From its underside upward, this part links a servo's last pinion to the control arm. The steel pinion (9 teeth, module 0.3, 25 degrees, +0.3 shift) is 5.85 mm away, with teeth to 3.6 mm; a 5 x 8 x 2 bearing, inner ring 5.9 mm outside, sits from 3.7 to 5.7; the arm needs the 20-tooth micro spline (4.8 mm over crests, 4.2 at roots) from about 7.6 to 10.3, and an M2 screw reaching down to 6.8. A sensor shaft enters from below, 1.47 mm round up to a shoulder at 2.8, then 2.7 mm of sprung flats 1.05 mm across; travel is 60 degrees each way, a fixed rib of 4.1 mm inner radius must stop the gear's teeth at 70, a jam brings 0.25 N m, and 100,000 are needed a year.

Everything here shares one axis, so I turn it in one piece from brass bar. The jam puts 0.25 N m / 4.5 mm = 56 N on a tooth. Over 3.6 mm of width that is about 170 MPa with form and notch, against a yield near 310.

Of 30 hobbed teeth, 15 stay. The rest are milled to a radius of 3.95 mm, which clears the rib by 0.15 mm, and the two end teeth become the stop lugs.

A 5.8 mm collar touches only the bearing's inner ring, on a 4.99 mm journal. Above a neck, the spline is rolled up from 4.5 mm.

Below, a 1.5 mm round pilot takes the shaft's side load and its floor takes thrust. The broached socket above is 1 mm across its flats, so the sprung shaft sits without play. The M2 thread comes down from the top, with a short counterbore.

The part in CadQuery (millimetres):

```python
"""Output gear."""

import math
import cadquery as cq

DECK = 17  # floor under the gears; this, WHEEL_Z, GEAR_TOP, BEARING_Z and the spline's heights count from the servo's underside, but the part is built from its own
MODULE = 0.3
PAIR_TEETH, BACKLASH = 39, 0.015
MOTOR_BACKLASH = 0.035  # on wheel 1: the glued motor cannot give way in its mesh


class Gear:
    def __init__(self, teeth, shift, addendum, angle, backlash=BACKLASH):
        self.teeth, self.shift, self.addendum, self.angle, self.backlash = teeth, shift, addendum, angle, backlash


PINIONS = [Gear(7, 0.55, 0.85, 20), Gear(7, 0.55, 0.85, 20), Gear(9, 0.55, 0.85, 20), Gear(9, 0.3, 0.9, 25)]  # motor, gears 1 to 3
WHEELS = {n: Gear(PAIR_TEETH - driver.teeth, -driver.shift, 1, driver.angle) for n, driver in enumerate(PINIONS, 1)}  # 4 is the output
WHEELS[1].backlash = MOTOR_BACKLASH
WHEEL_T = {1: 0.8, 2: 1, 3: 1.5, 4: 3.6}
BREAK = 0.1
POT_BORE = 1.5  # of all that the potentiometer's shaft passes: its bush, pinion 2 and the output
PAD_H = 0.15
WHEEL_GAP = 0.4
PLAY = 0.05
WHEEL_Z = {n: DECK + PAD_H + sum(WHEEL_T[k] + WHEEL_GAP for k in range(1, n)) for n in WHEELS}
GEAR_TOP = WHEEL_Z[4] + WHEEL_T[4]
BEARING_BORE = 5
JOURNAL_D = BEARING_BORE - 0.01
COLLAR_D, COLLAR_H = 5.8, 0.1  # touches the inner ring only
BEARING_Z = GEAR_TOP + COLLAR_H
SPLINE_D, SPLINE_ROOT, SPLINE_TEETH, SPLINE_LAND = 4.8, 4.2, 20, 0.05  # 20-tooth micro servo spline with 90 degree vees
SPLINE_BLANK = (SPLINE_D + SPLINE_ROOT) / 2  # the vees are rolled up from this diameter
JOURNAL_LEAD, SPLINE_NECK, SPLINE_Z, SPLINE_TOP = 0.4, 28.9, 29.2, 31.9
THREAD_D, THREAD_PITCH, THREAD_DEPTH, CORE_DEPTH = 2, 0.4, 4.2, 4.8  # M2 for the arm screw
MOUTH_D, MOUTH_DEPTH, DRILL_POINT = 2.5, 0.45, 118
PILOT_L, SOCKET_FLATS = 2.8, 1  # the shaft's full round takes the side load, and the flats above it only turn the wiper
SECTOR_TEETH, RELIEF_R, RELIEF_CORNER = 15, 3.95, 0.8  # the teeth that never mesh are cut away; the two end teeth are the stop lugs
SLIP = 0.02


def tip_d(gear):
    return MODULE * (gear.teeth + 2 * gear.addendum + 2 * gear.shift)


def root_d(gear):
    return MODULE * (gear.teeth - 2.5 + 2 * gear.shift)


def polar(r, angle):
    return r * math.cos(angle), r * math.sin(angle)


def half_tooth(gear, r):
    """The angle from a tooth's middle to its involute flank at radius r."""
    angle, pitch_r = math.radians(gear.angle), MODULE * gear.teeth / 2
    thickness = MODULE * (math.pi / 2 + 2 * gear.shift * math.tan(angle)) - gear.backlash
    roll = math.acos(min(pitch_r * math.cos(angle) / r, 1))
    return thickness / (2 * pitch_r) + math.tan(angle) - angle - math.tan(roll) + roll


def gear_outline(gear):
    """Involute teeth, the first on +x."""
    tip_r, root_r = tip_d(gear) / 2, root_d(gear) / 2
    start_r = max(MODULE * gear.teeth / 2 * math.cos(math.radians(gear.angle)), root_r)
    radii = [start_r + (tip_r - start_r) * (k / 5) ** 1.5 for k in range(6)]
    pitch, foot = 2 * math.pi / gear.teeth, half_tooth(gear, start_r)
    outline = cq.Workplane("XY").moveTo(*polar(root_r, -foot))
    for k in range(gear.teeth):
        middle = k * pitch
        rise = [polar(r, middle - half_tooth(gear, r)) for r in radii]
        fall = [polar(r, middle + half_tooth(gear, r)) for r in reversed(radii)]
        outline = (
            outline.lineTo(*rise[0])
            .spline(rise[1:], includeCurrent=True)
            .threePointArc(polar(tip_r, middle), fall[0])
            .spline(fall[1:], includeCurrent=True)
            .lineTo(*polar(root_r, middle + foot))
            .threePointArc(polar(root_r, middle + pitch / 2), polar(root_r, middle + pitch - foot))
        )
    return outline.close()


def sector_end(r):
    """The angle from the middle of the output's teeth to the outer flank of the last one, at radius r."""
    return math.pi * (SECTOR_TEETH - 1) / WHEELS[4].teeth + half_tooth(WHEELS[4], r)


def relief_end():
    """The angle at which the relief's rounded corner stands, just clear of the last tooth's tip."""
    tip_r, centre_r, clear = tip_d(WHEELS[4]) / 2, RELIEF_R + RELIEF_CORNER, RELIEF_CORNER + SLIP
    return sector_end(tip_r) + math.acos((tip_r ** 2 + centre_r ** 2 - clear ** 2) / (2 * tip_r * centre_r))


def relief_outline():
    """An arc-shaped slot with round ends, open towards the teeth on +x."""
    start, centre_r, outer_r = relief_end(), RELIEF_R + RELIEF_CORNER, RELIEF_R + 2 * RELIEF_CORNER
    x, y = polar(centre_r, start)
    end_x, end_y = x + RELIEF_CORNER * math.sin(start), y - RELIEF_CORNER * math.cos(start)
    return (
        cq.Workplane("XY")
        .moveTo(*polar(RELIEF_R, start))
        .threePointArc((-RELIEF_R, 0), polar(RELIEF_R, -start))
        .threePointArc((end_x, -end_y), polar(outer_r, -start))
        .threePointArc((-outer_r, 0), polar(outer_r, start))
        .threePointArc((end_x, end_y), polar(RELIEF_R, start))
        .close()
    )


def spline_outline(z=0):
    """Vee teeth with a narrow land at crest and root, the first on +x."""
    pitch, land = 2 * math.pi / SPLINE_TEETH, SPLINE_LAND / SPLINE_BLANK
    tooth = [(SPLINE_ROOT, land - pitch / 2), (SPLINE_D, -land), (SPLINE_D, land), (SPLINE_ROOT, pitch / 2 - land)]
    points = [polar(d / 2, k * pitch + angle) for k in range(SPLINE_TEETH) for d, angle in tooth]
    return cq.Workplane("XY", origin=(0, 0, z)).polyline(points).close()


def output_steps():
    """Diameter and top of each turned step of the output, from its underside up."""
    tops = [GEAR_TOP, BEARING_Z, SPLINE_NECK, SPLINE_TOP]
    return [(d, z - WHEEL_Z[4]) for d, z in zip((tip_d(WHEELS[4]), COLLAR_D, JOURNAL_D, SPLINE_BLANK), tops)]


def socket(height):
    """Its round ends face the pushrod's load at neutral."""
    flats = cq.Workplane("XY").rect(SOCKET_FLATS, POT_BORE + 1).extrude(height)
    return cq.Workplane("XY").circle(POT_BORE / 2).extrude(height).intersect(flats)


(_, face), (_, collar), (_, neck), (_, top) = output_steps()
spline_z, point = SPLINE_Z - WHEEL_Z[4], MOUTH_D / 2 / math.tan(math.radians(DRILL_POINT / 2))

# Toothed sector, collar, journal and the neck that the spline runs out in
gear = gear_outline(WHEELS[4]).extrude(face).cut(relief_outline().extrude(face))
journal = (
    cq.Workplane("XZ")
    .polyline([
        (0, face), (COLLAR_D / 2, face), (COLLAR_D / 2, collar), (JOURNAL_D / 2, collar), (JOURNAL_D / 2, neck - JOURNAL_LEAD),
        (SPLINE_BLANK / 2, neck), (SPLINE_BLANK / 2, spline_z), (0, spline_z),
    ])
    .close()
    .revolve(360, (0, 0, 0), (0, 1, 0))
)
lead = cq.Workplane(obj=cq.Solid.makeCone(SPLINE_ROOT / 2 - PLAY + top, SPLINE_ROOT / 2 - PLAY, top))
spline = spline_outline(spline_z).extrude(top - spline_z).intersect(lead)
gear = gear.union(journal).union(spline)

# Counterbored thread for the arm screw
gear = gear.faces(">Z").workplane().cboreHole(THREAD_D, MOUTH_D, MOUTH_DEPTH, THREAD_DEPTH)
gear = gear.faces(">Z").workplane().hole(THREAD_D - THREAD_PITCH, CORE_DEPTH)
gear = gear.cut(cq.Workplane(obj=cq.Solid.makeCone(0, MOUTH_D / 2, point, pnt=cq.Vector(0, 0, top - MOUTH_DEPTH - point))))

# Round pilot for the potentiometer's shaft; its floor is the thrust face, and the flats lie above it
gear = gear.cut(socket(top - CORE_DEPTH))
gear = gear.faces("<Z").workplane().cskHole(POT_BORE, POT_BORE + 2 * BREAK, 90, PILOT_L)

result = gear
```
